Design the frame of a four-jaw air gripper, which is also its cylinder block and mount. Datum: vertical axis and underside, in mm.

- Levers, 4.4 wide, every 90°: each swings 15° on a 2.5 x 10 dowel, 11.5 out, 8 up; hub radius 2.3. The tail stops on a face 12.1 out, the toe on one 3 out.
- Pistons, 7.85 with 8 mm lip seals: radial, 21 up, rear 4.3 out when retracted, stroke 3.5.
- Springs, 4 diameter: 6.1 out, from 3 to 16.2 up.
- Fingers, 8 wide: their ends rise 0.45 past the underside.
- Round switch, 4 diameter: lies across, 28.5 up, 3.6 forward.
- Above: M10 x 1 male thread for plates to 8 and a 4 mm nut, with an M5 hose port in its end; also two sideways M3 cap screws, 13.5 apart.

Air reaches 8 bar. We need 1,000 a year.

Everything here has to line up with everything else, so I make one piece of 6061-T6: the stem turned on square bar, then forks and bores milled. A casting would still need all the bores machined. Anodising gives the seals a hard surface, so no liners are needed.

The body is a cross 30 mm wide with arms 10 mm thick. An 8 mm bore leaves 1 mm walls, which at 8 bar see about 0.8 x 4 / 1 = 3.2 MPa. The bores stop 4.25 mm from the axis, where they just miss each other, and 5 mm drillings join them. Forks 4.6 mm wide leave 2.7 mm cheeks for the dowels, and their stepped floors are the levers' stops.

The air passage is only 1.5 mm, because it runs behind the switch groove with 0.8 mm of wall. Each spring pocket ends 0.8 mm below its bore. Shallow channels, 8.5 mm wide and 0.65 mm deep, clear the finger ends.

The model, in FreeCAD:

```python
"""Body."""

import FreeCAD as App
import Part
from FreeCAD import Vector
import math

EDGE = 0.3  # edge break on the anodised pieces
MOUTH = 0.15  # small edge break
LEAD_IN = 0.3  # on the bores, forks and tongues that fit
JAW_ANGLES = (0, 90, 180, 270)  # right, back, left, front
BODY_W = 30
BODY_T = 10
BODY_H = 39
RIB_H = 26.5
RIB_FILLET = 1.5
FORK_R = 5
PIVOT_R = 11.5
PIVOT_Z = 8
BORE_D = 8
BORE_RISE = 13  # piston axis over the pivot
BORE_Z = PIVOT_Z + BORE_RISE
BORE_MOUTH_D = BORE_D + 2 * LEAD_IN
SEAL_RAMP = 60  # included angle of the cones that lead the seal's lip in
RAMP_D = 6.5  # a relief off centre blunts the fork's edges in the bore; its cone lifts the lip over the fork's floor
RAMP_DROP = BORE_MOUTH_D / 2 - RAMP_D / 2
GALLERY_D = 5  # cross drillings that join the four bores
FORK_W = 4.6
HUB_ROOM = 4  # from the pivot up to the centre of the round end of the hub's pocket
HUB_FLOOR_X = -2.45  # from the pivot
TOE_ROOM = 0.5  # from the pivot up to the centre of the round end of the fork's deepest part
TOE_FLOOR_X = -8.5  # the lever's toe lands flat on it when the jaw is shut
CHANNEL_W = 8.5  # in the underside: room for the nose of a finger that is set inward
CHANNEL_DEPTH = 0.65
MOUNT_PITCH = 13.5  # side mounting for two ISO 4762 M3 screws
MOUNT_Z = 34.5
M3_CLEAR = 3.4
MOUNT_BORE_D = 5.8
MOUNT_BORE_DEPTH = 3.3
GROOVE_D = 4.1  # C-slot for a 4 mm round cylinder switch
GROOVE_Y = -3.6
GROOVE_Z = 28.5
GROOVE_MOUTH = 3.2
TICKS = 19
TICK_PITCH = 1.5
TICK_L = 1.2
TICK_MID_L = 3
TICK_W = 0.3
TICK_DEPTH = 0.13
STEM_D = 10  # M10x1
STEM_L = 14.5
STEM_TOP = BODY_H + STEM_L
STEM_CHAMFER = 0.7
RELIEF_D = 8.6  # thread relief under the nut
RELIEF_L = 1.4
PORT_D = 5  # M5 air port
PORT_PITCH = 0.8
PORT_L = 7
PORT_CORE_D = PORT_D - PORT_PITCH
PORT_CORE_L = 20
PORT_CHAMFER = 0.1
PASSAGE_D = 1.5  # passes behind the switch groove
DRILL_POINT = 118
PIN_D = 2.5
PIN_PLAY = 0.05  # in the lever; its hard anodising takes half of this
PIN_HOLE_D = PIN_D - 0.02  # pressed into the body
PIN_MOUTH_D = 2.7
PIN_ENTRY_D = PIN_D + PIN_PLAY + 2 * LEAD_IN
PIN_SIDES = (1, -1, -1, 1)  # the pins go in from the back and the right; a flat punch lands on the cheek when they are flush
TAIL_FACE_X = 0.6  # lies on the floor of the fork when the jaw is open
CROWN_R = 4  # the piston bears along a line on this crown of the tail
CROWN_H = 1.2
CROWN_X = TAIL_FACE_X + CROWN_R - CROWN_H
CROWN_Z = 14  # the line passes the piston's axis at four fifths of the swing
PISTON_L = 6.6


def nose_x(angle):
    """Where the piston's nose stands, outward from the pivot, with the jaw closed by angle."""
    return CROWN_X * math.cos(math.radians(angle)) + CROWN_Z * math.sin(math.radians(angle)) - CROWN_R


PISTON_X = nose_x(0) - PISTON_L
BORE_FLOOR_X = PISTON_X - 0.05  # the lever's open stop acts first
SPRING_X = -5.4  # its axis, from the pivot
SPRING_TOP = 8.2  # end of the body's pocket, over the pivot
SPRING_POCKET_D = 4.4  # guides the upper coils
SPRING_ROOM_D = 5  # the lower ones swing free in this, and its cone leads the spring into the pocket
SPRING_ROOM_Z = PIVOT_Z + 3
FORK_STEPS = ((BORE_Z, TAIL_FACE_X), (PIVOT_Z + HUB_ROOM, HUB_FLOOR_X), (PIVOT_Z + TOE_ROOM, TOE_FLOOR_X))  # height and floor
X_DIR = Vector(1, 0, 0)
Y_DIR = Vector(0, 1, 0)
Z_DIR = Vector(0, 0, 1)


def near(a, b):
    return abs(a - b) < 1e-4


def cone_l(d, angle):
    """The length in which a cone of that included angle widens by d."""
    return d / 2 / math.tan(math.radians(angle / 2))


def turned(shape, angle):
    """A copy of the shape, turned about the body's axis."""
    return shape.rotated(Vector(0, 0, 0), Z_DIR, angle)


def midpoint(edge):
    return edge.valueAt((edge.FirstParameter + edge.LastParameter) / 2)


def revolved(*points):
    """A piece that is revolved about Z, from its outline as (radius, height)."""
    outline = [Vector(r, 0, z) for r, z in points]
    return Part.Face(Part.makePolygon(outline + outline[:1])).revolve(Vector(0, 0, 0), Z_DIR, 360)


def arched_face(points, crown):
    """A face with straight sides along the points, closed by an arc through the crown."""
    sides = Part.makePolygon(points)
    arch = Part.Arc(points[-1], crown, points[0]).toShape()
    return Part.Face(Part.Wire(sides.Edges + [arch]))


def plate(height):
    """An upright plate along X with rounded lower corners."""
    box = Part.makeBox(BODY_W, BODY_T, height, Vector(-BODY_W / 2, -BODY_T / 2, 0))
    corners = [e for e in box.Edges if near(e.CenterOfMass.z, 0) and near(e.CenterOfMass.y, 0)]
    return box.makeFillet(FORK_R, corners)


def tick_marks():
    """Place and length of each tick of the switch scale."""
    return [((k - TICKS // 2) * TICK_PITCH, TICK_MID_L if k == TICKS // 2 else TICK_L) for k in range(TICKS)]


half_w, half_t = BODY_W / 2, BODY_T / 2

# plate and ribs form a cross with one fork at each end
core_w = BODY_T + 2 * RIB_FILLET
core = Part.makeBox(core_w, core_w, RIB_H, Vector(-core_w / 2, -core_w / 2, 0))
for x in (-core_w / 2, core_w / 2):
    for y in (-core_w / 2, core_w / 2):
        core = core.cut(Part.makeCylinder(RIB_FILLET, RIB_H, Vector(x, y, 0)))
body = plate(BODY_H).fuse(turned(plate(RIB_H), 90)).fuse(core).removeSplitter()


def is_rim(edge):
    p = midpoint(edge)
    across, out = sorted((abs(p.x), abs(p.y)))
    on_flank = near(across, half_t) and (out > half_w - FORK_R and p.z < RIB_H - 1 or near(p.z, 0))
    on_fillet = near(p.z, 0) and across > half_t
    return on_flank or on_fillet or near(p.z, BODY_H) or near(p.z, RIB_H) and near(out, half_w)


body = body.makeChamfer(EDGE, [e for e in body.Edges if is_rim(e)])

# stem, air port and passage
stem_r = STEM_D / 2
stem = revolved((0, BODY_H), (RELIEF_D / 2, BODY_H), (RELIEF_D / 2, BODY_H + RELIEF_L), (stem_r, BODY_H + RELIEF_L),
                (stem_r, STEM_TOP - STEM_CHAMFER), (stem_r - STEM_CHAMFER, STEM_TOP), (0, STEM_TOP))
core_z = STEM_TOP - PORT_CORE_L
point = cone_l(PORT_CORE_D - PASSAGE_D, DRILL_POINT)
port = revolved((0, BORE_Z), (PASSAGE_D / 2, BORE_Z), (PASSAGE_D / 2, core_z - point), (PORT_CORE_D / 2, core_z),
                (PORT_CORE_D / 2, STEM_TOP - PORT_L), (PORT_D / 2, STEM_TOP - PORT_L), (PORT_D / 2, STEM_TOP - PORT_CHAMFER),
                (PORT_D / 2 + PORT_CHAMFER, STEM_TOP), (0, STEM_TOP))
body = body.fuse(stem).cut(port)

# channels in the underside, and the forks
channel = Part.makeBox(BODY_W, CHANNEL_W, CHANNEL_DEPTH, Vector(-half_w, -CHANNEL_W / 2, 0))
body = body.cut(channel).cut(turned(channel, 90))
to_pivot = half_w - PIVOT_R
for angle in JAW_ANGLES:
    for top, floor_x in FORK_STEPS:
        x, w = PIVOT_R + floor_x, FORK_W / 2
        slot = arched_face([Vector(x, -w, top), Vector(x, -w, 0), Vector(x, w, 0), Vector(x, w, top)], Vector(x, 0, top + w))
        body = body.cut(turned(slot.extrude(Vector(half_w - x, 0, 0)), angle))
body = body.removeSplitter()


def is_fork_mouth(edge):
    p = midpoint(edge)
    across, out = sorted((abs(p.x), abs(p.y)))
    on_corner = out > half_w - FORK_R and p.z < FORK_R
    return across < FORK_W / 2 + 0.01 and (near(out, half_w) and p.z < RIB_H - 1 or on_corner or near(p.z, CHANNEL_DEPTH))


body = body.makeChamfer(LEAD_IN, [e for e in body.Edges if is_fork_mouth(e)])

# one cylinder, spring pocket and pin hole for each jaw
cylinder = Part.makeCylinder(BORE_D / 2, to_pivot - BORE_FLOOR_X, Vector(PIVOT_R + BORE_FLOOR_X, 0, BORE_Z), X_DIR)
cylinder_mouth = Part.makeCone(BORE_MOUTH_D / 2, BORE_D / 2, cone_l(BORE_MOUTH_D - BORE_D, SEAL_RAMP),
                               Vector(half_w, 0, BORE_Z), Vector(-1, 0, 0))
ramp_x, ramp_z, ramp_l = PIVOT_R + TAIL_FACE_X, BORE_Z - RAMP_DROP, cone_l(RAMP_D / 2, SEAL_RAMP)
ramp = Part.makeCylinder(RAMP_D / 2, to_pivot, Vector(ramp_x, 0, ramp_z), X_DIR).fuse(
    Part.makeCone(RAMP_D / 4, RAMP_D / 2, ramp_l, Vector(ramp_x - ramp_l, 0, ramp_z), X_DIR))
room_r, pocket_r, top = SPRING_ROOM_D / 2, SPRING_POCKET_D / 2, PIVOT_Z + SPRING_TOP
pocket = revolved((0, 0), (room_r, 0), (room_r, SPRING_ROOM_Z),
                  (pocket_r, SPRING_ROOM_Z + cone_l(SPRING_ROOM_D - SPRING_POCKET_D, DRILL_POINT)),
                  (pocket_r, top), (0, top)).translated(Vector(PIVOT_R + SPRING_X, 0, 0))
pin_hole = Part.makeCylinder(PIN_HOLE_D / 2, BODY_T, Vector(PIVOT_R, -half_t, PIVOT_Z), Y_DIR)
for angle, entry in zip(JAW_ANGLES, PIN_SIDES):
    for tool in (cylinder, cylinder_mouth, ramp, pocket, pin_hole):
        body = body.cut(turned(tool, angle))
    for side, mouth_d in ((entry, PIN_ENTRY_D), (-entry, PIN_MOUTH_D)):
        countersink = Part.makeCone(mouth_d / 2, 0, mouth_d / 2, Vector(PIVOT_R, side * half_t, PIVOT_Z), Vector(0, -side, 0))
        body = body.cut(turned(countersink, angle))

# air galleries
reach = PIVOT_R + PISTON_X
gallery = Part.makeCylinder(GALLERY_D / 2, 2 * reach, Vector(0, 0, -reach))
gallery = gallery.rotated(Vector(0, 0, 0), X_DIR, 90).translated(Vector(0, 0, BORE_Z))
body = body.cut(gallery).cut(turned(gallery, 90))

# side mounting holes
for x in (-MOUNT_PITCH / 2, MOUNT_PITCH / 2):
    place = Vector(x, -half_t, MOUNT_Z)
    mouth_r = MOUNT_BORE_D / 2 + MOUTH
    body = body.cut(Part.makeCylinder(M3_CLEAR / 2, BODY_T, place, Y_DIR))
    body = body.cut(Part.makeCylinder(MOUNT_BORE_D / 2, MOUNT_BORE_DEPTH, place, Y_DIR))
    body = body.cut(Part.makeCone(mouth_r, 0, mouth_r, place, Y_DIR))

# switch groove and its scale
groove_r, lip = GROOVE_D / 2, GROOVE_MOUTH / 2
lip_y = GROOVE_Y - math.sqrt(groove_r ** 2 - lip ** 2)
groove = arched_face([Vector(-half_w, lip_y, GROOVE_Z + lip), Vector(-half_w, GROOVE_Y - half_t, GROOVE_Z + lip),
                      Vector(-half_w, GROOVE_Y - half_t, GROOVE_Z - lip), Vector(-half_w, lip_y, GROOVE_Z - lip)],
                     Vector(-half_w, GROOVE_Y + groove_r, GROOVE_Z))
body = body.cut(groove.extrude(Vector(BODY_W, 0, 0)))
for x, length in tick_marks():
    outlines = []
    for inset in (0, TICK_DEPTH):  # the flanks slope at 45 degrees
        y, w = -half_t + inset, TICK_W / 2 - inset
        low, high = GROOVE_Z + inset, GROOVE_Z + GROOVE_MOUTH / 2 + length - inset
        outlines.append(Part.makePolygon([Vector(x - w, y, low), Vector(x + w, y, low), Vector(x + w, y, high),
                                          Vector(x - w, y, high), Vector(x - w, y, low)]))
    body = body.cut(Part.makeLoft(outlines, True, True))

result = body.removeSplitter()
Part.show(result)
```
